- The floor on which glass vials stand in a lift-out laboratory rack.
- Datum: middle of the rack; x to the right, y to the rear.
- Below: four posts with M4 threads at (±70, ±70). Whatever holds the plate to them must be flush on top.
- Above: spacers with Ø4.2 ends, 0.7 long, at (±100, ±80). M3 screws pass through them and take nuts under the plate.
- Room: ±118 both ways. Handles stand round the front left and rear right corners, with inner faces at 119.5, and fingertips must find room behind them.
- A name card lies in front, x -7 to 37, and must stay readable from above.
- Load: up to 27 vials of 0.2 kg. Spills of water and solvents.
- 600 a year.

The vials need a flat, washable floor, and nothing on it may stand proud. Stainless sheet, 1.5 mm thick and laser-cut, needs no tool and no bending. The heaviest filling, 5.4 kg, bends it by about 0.2 mm between posts 140 mm apart.

Four 4 mm holes at the posts take press-in M4 studs, whose heads end flush with the top. Four 4.3 mm holes at (±100, ±80) centre the spacers with 0.1 mm of play, and the long screws pass through the same holes.

The outline is 220 mm wide. At the handle corners its front and rear edges lie at 106 mm, which leaves 13.5 mm to the handle there and 9.5 mm at the sides, room for fingertips only. The front edge stays back as far as x 42, so the name card is free. From there a lobe runs out to 117 mm, and the rear left corner has the same.

The part in build123d (millimetres):

```python
"""Floor plate."""

from functools import cache
from build123d import *

CUT = Mode.SUBTRACT


def square(x, y=None, centre=(0, 0)):
    """Four points, x and y to each side of a centre."""
    return [(centre[0] + i * x, centre[1] + j * (x if y is None else y)) for i in (-1, 1) for j in (-1, 1)]


SHEET_T = 1.5
RACK_POSTS = square(70)
PLATE_HALF, PLATE_LOBE, PLATE_STEP, PLATE_SPACERS = 110, 7, 42, square(100, 80)
SPIGOT_HOLE = 4.3
SIDES = {"+z": (0, 0, 0), "-z": (180, 0, 0), "+x": (0, 90, 0), "-x": (0, -90, 0), "+y": (-90, 0, 0), "-y": (90, 0, 0)}


def on(side, level, points):
    """Places on a face that looks toward side; each point gives the two other coordinates."""
    k = "xyz".index(side[1])
    return [Location((*p[:k], level, *p[k:]), SIDES[side]) for p in points]


def outline(*corners):
    """A sketch through corners (u, v), or (u, v, radius) where the corner is rounded."""
    with BuildSketch() as sketch:
        turn = sum(a[0] * b[1] - a[1] * b[0] for a, b in zip(corners, corners[1:] + corners[:1]))
        Polygon(*[c[:2] for c in corners[::1 if turn > 0 else -1]], align=None)
        for u, v, *radius in corners:
            if any(radius):
                fillet(sketch.vertices().sort_by_distance((u, v, 0))[0], radius[0])
    return sketch.sketch


def prism(sketch, start, end, mode=Mode.ADD, along="z", taper=0):
    """Extrudes a sketch along an axis; the sketch's u and v are the two other axes in their order."""
    plane = {"z": Plane.XY.offset(start), "y": Plane.XZ.offset(-start), "x": Plane.YZ.offset(start)}[along]
    extrude(plane * sketch, (start - end) if along == "y" else (end - start), taper=taper, mode=mode)


def holes(places, d, depth):
    with Locations(*places):
        Cylinder(d / 2, depth, align=(Align.CENTER, Align.CENTER, Align.MAX), mode=CUT)


def plate_outline():
    """Square, with a lobe at the two corners that have no handle."""
    h, lobe = PLATE_HALF, PLATE_HALF + PLATE_LOBE
    half = [(-h, -h + 4, 12), (PLATE_STEP, -h + 4, 2), (PLATE_STEP, -lobe, 2), (h, -lobe, 22)]
    return outline(*half, *[(-x, -y, r) for x, y, r in half])


@cache
def make_floor_plate():
    with BuildPart() as part:
        prism(plate_outline(), 0, SHEET_T)
        holes(on("+z", SHEET_T, RACK_POSTS), 4, SHEET_T)
        holes(on("+z", SHEET_T, PLATE_SPACERS), SPIGOT_HOLE, SHEET_T)
    return part.part


result = make_floor_plate()
```
